Pruning shears have a painted aluminium handle that rests in the palm. It needs a soft, non-slip cover that can't creep or peel in wet, sappy use.

Measured from the pivot axis, with y toward the jaws and z from the handle's middle plane:

- The handle is 17 mm thick. Along its palm side runs a rib 7 mm thick, with a groove about 1.3 mm wide and 1.2 mm deep in each face.
- The rib continues as a tang to y = -131, with two 3 mm through holes at (17.7, -113) and (17.3, -122).
- A thumb lock works ahead of y = -39; leave that region free.
- The palm presses with up to 300 N.
- The cover must not stand above the handle's faces, and the handle's inner side must stay free for the spring.
- 100,000 a year are needed.

Glue would add a bench step and could peel, so I mould the grip in TPE directly over the painted handle. The material flows into the grooves and through the two holes in the tang, which hold it mechanically.

The grip is 15.2 mm thick, so it stays 0.9 mm below each face of the 17 mm handle. That leaves 4.1 mm of TPE over each face of the rib. Its sides are rounded over their whole height, because the palm bears on them. The outline swells and narrows along the handle to follow the hand.

At the rear it runs to y = -138, 7 mm past the tang, so the hard end is covered. The tang's inner side stays bare, where no hand presses. The outline is symmetrical about the middle plane, which is where the mould parts.

The part in FreeCAD (millimetres):

```python
"""Hook grip."""

import FreeCAD as App
import Part
from FreeCAD import Vector
from math import cos, radians, sin, tan

HALF = 8.5  # faces of the arms
GRIP_HALF = 7.6
TANG_HALF = 3.5
BREAK, GRIP_ROUND = 0.7, 1.4
DRAFT = 2
CORE_DRAFT = 4
GRIP_END, KEY_D, GROOVE_W, GROOVE_FLOOR = 4, 3, 1.2, 2.3


def outside(points, gap):
    """The run that lies gap outside this one."""
    spots = [Vector(*p[:2], 0) for p in points]
    ways = [(b - a).normalize() for a, b in zip(spots[:1] + spots, spots[1:] + spots[-1:])]
    return [(p.x + w.y * gap, p.y - w.x * gap) for p, w in zip(spots, ways)]


def corners(*points):
    return [[p] for p in points]


HOOK_SEAM = [(18.5, -105.5), (18.5, -88), (17, -73), (15, -59.5), (17, -50), (21, -45)]
HOOK_HORN = [(27.5, -42), (27.5, -40.3)]
# the part of the arm that the grip sits on, closed off above the horn
HOOK_ARM = [
    [(4.5, -36.5), (6, -44), (6.5, -54, 1.4)], [(5.5, -66.5, 1.2), (8, -77), (11.5, -92)],  # inner side
    [(13.5, -108)], [(16.5, -107.5), (18, -107)], HOOK_SEAM,
    *corners(*HOOK_HORN, (20, -30))]  # web
HOOK_RIB = [*corners((23, -42), (12, -52), (15, -102), (13.2, -108.5, 0.3), (13.2, -127.5, 0.3), (17.5, -131)),
            [(20.5, -131), (22, -115), (22.8, -95), (20.5, -77), (17.5, -60), (19.3, -52)], [(24.3, -45.7)]]  # bare along the tang's inner side
HOOK_GROOVE = [outside(HOOK_SEAM, GROOVE_W)[:-1], *corners(outside(HOOK_SEAM, GROOVE_W)[-1], (19, -43), (10, -50), (10, -103))]
HOOK_KEYS = [(17.7, -113), (17.3, -122)]
HOOK_GRIP = [
    [(14, -106, 0.6), (14, -117)], [(13.8, -129.5), (16.5, -134)], [(19.5, -137.5, 0.6), (20.7, -138, 0.6)],
    [(21.7, -136.5, 0.6), (23, -129, 2.5), (25, -112, 3.5), (24.5, -88, 3.5), (22.5, -75, 3.5), (20, -60, 3), (22, -52, 3), (26.5, -45.5, 2)],
    *corners((27.2, -41.7, 0.8), (21, -40.5, 0), (12, -50, 0))]


def spline(points, plan):
    """A curve through the points, spaced by the chords of the plan."""
    chords = [0.0]
    for a, b in zip(plan, plan[1:]):
        chords.append(chords[-1] + (b - a).Length)
    curve = Part.BSplineCurve()
    curve.interpolate(Points=points, Parameters=chords)
    return curve.toShape()


def contour(runs, z=0, inset=0, share=0, width=BREAK):
    """The outline at height z, drawn in by inset and by a share of each point's chamfer."""
    ring = [p for run in runs for p in run]
    flat, moved, edges = [Vector(*p[:2], z) for p in ring], [], []
    for given, a, p, b in zip(ring, flat[-1:] + flat, flat, flat[1:] + flat):
        m, n = (p - a).normalize(), (b - p).normalize()
        depth = inset + share * (*given, width)[2]
        moved.append(p + Vector(0, 0, 1).cross(m + n) * (depth / (1 + m.dot(n))))
    start = 0
    for run in runs:
        end = start + len(run)
        plan, points = ((row + row[:1])[start:end + 1] for row in (flat, moved))
        edges.append(spline(points, plan) if len(run) > 1 else Part.makeLine(*points))
        start = end
    return Part.Wire(edges)


def lean(height, angle=DRAFT):
    return abs(height) * tan(radians(angle))


def loft(wires, ruled=False):
    return Part.makeLoft(wires, True, ruled, False, 8)


def casting(runs, half):
    """A body drafted both ways from the middle plane, with chamfered edges."""
    levels = [(-half, 1), (BREAK - half, 0), (0, 0), (half - BREAK, 0), (half, 1)]
    return loft([contour(runs, z, lean(z), share) for z, share in levels], ruled=True)


def recess(runs, floor, way):
    """The drafted room from a floor out through the front (way 1) or the back (way -1)."""
    return loft([contour(runs, z, -lean(z - floor)) for z in (floor, way * (HALF + 1))], ruled=True)


def cushion(runs):
    """A body whose sides and end are rounded over its whole height."""
    angles, tip, wires = [radians(a) for a in range(-84, 85, 28)], min(p[1] for run in runs for p in run), []
    for a in angles:
        share = 1 - cos(a)
        shorter = [[(x, y + share * GRIP_END * max(0, 1 - (y - tip) / 20), *width) for x, y, *width in run] for run in runs]
        wires.append(contour(shorter, GRIP_HALF * sin(a) / sin(angles[-1]), 0, share, GRIP_ROUND))
    return loft(wires)


def stud(x, y, diameter, start, end, draft=CORE_DRAFT):
    """A drafted pin along z that has this diameter at start and narrows toward end."""
    tip = diameter / 2 - lean(end - start, draft)
    return Part.makeCone(diameter / 2, tip, abs(end - start), Vector(x, y, start), Vector(0, 0, end - start))


# An arm before its recesses: the body, and the grooved rib and pierced tang that key the grip
arm = casting(HOOK_RIB, TANG_HALF)
for way in (1, -1):
    arm = arm.cut(recess(HOOK_GROOVE, way * GROOVE_FLOOR, way))
    for x, y in HOOK_KEYS:
        arm = arm.cut(stud(x, y, KEY_D, way * (TANG_HALF + 0.1), 0))
arm = arm.fuse(casting(HOOK_ARM, HALF))

result = cushion(HOOK_GRIP).cut(arm)
Part.show(result)
```
